One cross shaft drives a pallet conveyor's lanes. On it, in each of three lanes, sits a roller that carries the pallet. In the outer two it also passes the drive to the next rollers by chain. That makes 120 rollers a year. Take the roller's middle as zero.

- Shaft: bright bar Ø25 with a Ø6 cross hole at zero. It is pushed through all three lanes after the rollers are in place.
- Lane walls: at -61 and +61 mm.
- Chain: ISO 606 05B-1, 8 mm pitch, 8.6 mm wide overall, with its middle at +50.4 mm.
- Driven rollers: Ø64, with 16 teeth. Surface speeds must match.
- Torque: up to 90 N m, if one lane takes the whole drive.
- Dust and knocks from loaded pallets.

Matching speeds fix the main sizes: Ø64 and 16 teeth, the same as the driven rollers. I make roller and sprocket from one piece of C45, so there is no joint between them to work loose. It is turned, and the teeth are milled on its head.

It is 110 mm long and leaves 6 mm to each wall. The sprocket is 2.8 mm wide, to fit the chain's 3 mm. Beside it a 6 mm neck of Ø32 gives the link plates room; they pass 3.1 mm from the roller's shoulder.

The bore is only 0.04 mm over the shaft, so the shaft still slides through all three. A Ø6 cross hole takes a spring pin. At 90 N m each of its two shear planes carries 90 / 0.025 = 3.6 kN, well under the roughly 13 kN such a pin holds. The chain has no such margin. If all 90 N m goes on through one chain, it pulls 90 / 0.0205 = 4.4 kN at the sprocket's pitch radius, and an 05B-1 breaks at 4.4 kN. So I ask the designer of the conveyor's drive to set the torque limit in the gearmotor's inverter to 15 N m at this shaft, before the conveyor first runs: the chain's steady pull is then at most 15 / 0.0205 = 0.73 kN, a sixth of its breaking load, and the rollers still push the pallet with 15 / 0.032 = 0.47 kN. A full pallet of 540 kg needs about 0.27 kN, at a rolling resistance of 5% of its weight. The model has nothing yet that limits the drive's torque. Zinc plating keeps off rust.

CAD program (CadQuery, mm):

```python
"""Drive roller."""

import math
import cadquery as cq

SLIP = 0.04
LEAD = 0.5
ROLLER_GAP = 6
LANE_W = 130
LANE_T = 4
WHEEL_D = 64
HEAD_D = 32
HEAD_W = 12
CHAIN_PITCH = 8
CHAIN_ROLLER = 5
SPROCKET_TEETH, SPROCKET_TIP, SPROCKET_W, SPROCKET_NECK = 16, 44, 2.8, 6
CHAIN_R = CHAIN_PITCH / 2 / math.sin(math.pi / SPROCKET_TEETH)
LANE_IN = LANE_W - 2 * LANE_T
LINE_SHAFT = 25
ROLLER_PIN = (6, 60)


def tangent(point, centre, r, side):
    """Where a line from the point touches a circle; side 1 leaves the circle on its left."""
    angle = math.atan2(point[1] - centre[1], point[0] - centre[0]) + side * math.acos(r / math.dist(point, centre))
    return centre[0] + r * math.cos(angle), centre[1] + r * math.sin(angle)


WHEEL_END = LANE_IN / 2 - ROLLER_GAP
SPROCKET_Z = WHEEL_END - HEAD_W + SPROCKET_NECK


def cut_sprocket(body):
    """Cuts the seats of the chain's rollers into the rim on a roller's head."""
    r = 0.51 * CHAIN_ROLLER
    low, high = (CHAIN_R + 3, -4.5), (CHAIN_R + 3, 4.5)
    gap = (
        cq.Workplane("XY")
        .moveTo(*low)
        .lineTo(*high)
        .lineTo(*tangent(high, (CHAIN_R, 0), r, 1))
        .threePointArc((CHAIN_R - r, 0), tangent(low, (CHAIN_R, 0), r, -1))
        .close()
        .extrude(SPROCKET_W)
        .val()
    )
    gaps = (
        cq.Workplane("XY", origin=(0, 0, SPROCKET_Z))
        .polarArray(0, 0, 360, SPROCKET_TEETH)
        .eachpoint(lambda loc: gap.moved(loc), useLocalCoordinates=True)
    )
    return body.cut(gaps)


wheel = (
    cq.Workplane("XY", origin=(0, 0, -WHEEL_END))
    .circle(WHEEL_D / 2)
    .extrude(2 * WHEEL_END - HEAD_W)
    .edges("%CIRCLE")
    .chamfer(1)
    .faces(">Z")
    .workplane()
    .circle(HEAD_D / 2)
    .extrude(HEAD_W)
    .faces(">Z")
    .edges()
    .chamfer(LEAD)
    .faces(">Z")
    .workplane()
    .hole(LINE_SHAFT + SLIP)
    .edges(cq.selectors.RadiusNthSelector(0))
    .chamfer(LEAD)
)

sprocket = (
    cq.Workplane("XY", origin=(0, 0, SPROCKET_Z))
    .circle(SPROCKET_TIP / 2)
    .circle((LINE_SHAFT + SLIP) / 2)
    .extrude(SPROCKET_W)
)

pin_hole = cq.Workplane("YZ").circle(ROLLER_PIN[0] / 2).extrude(WHEEL_D, both=True)

result = cut_sprocket(wheel.union(sprocket)).cut(pin_hole)
```
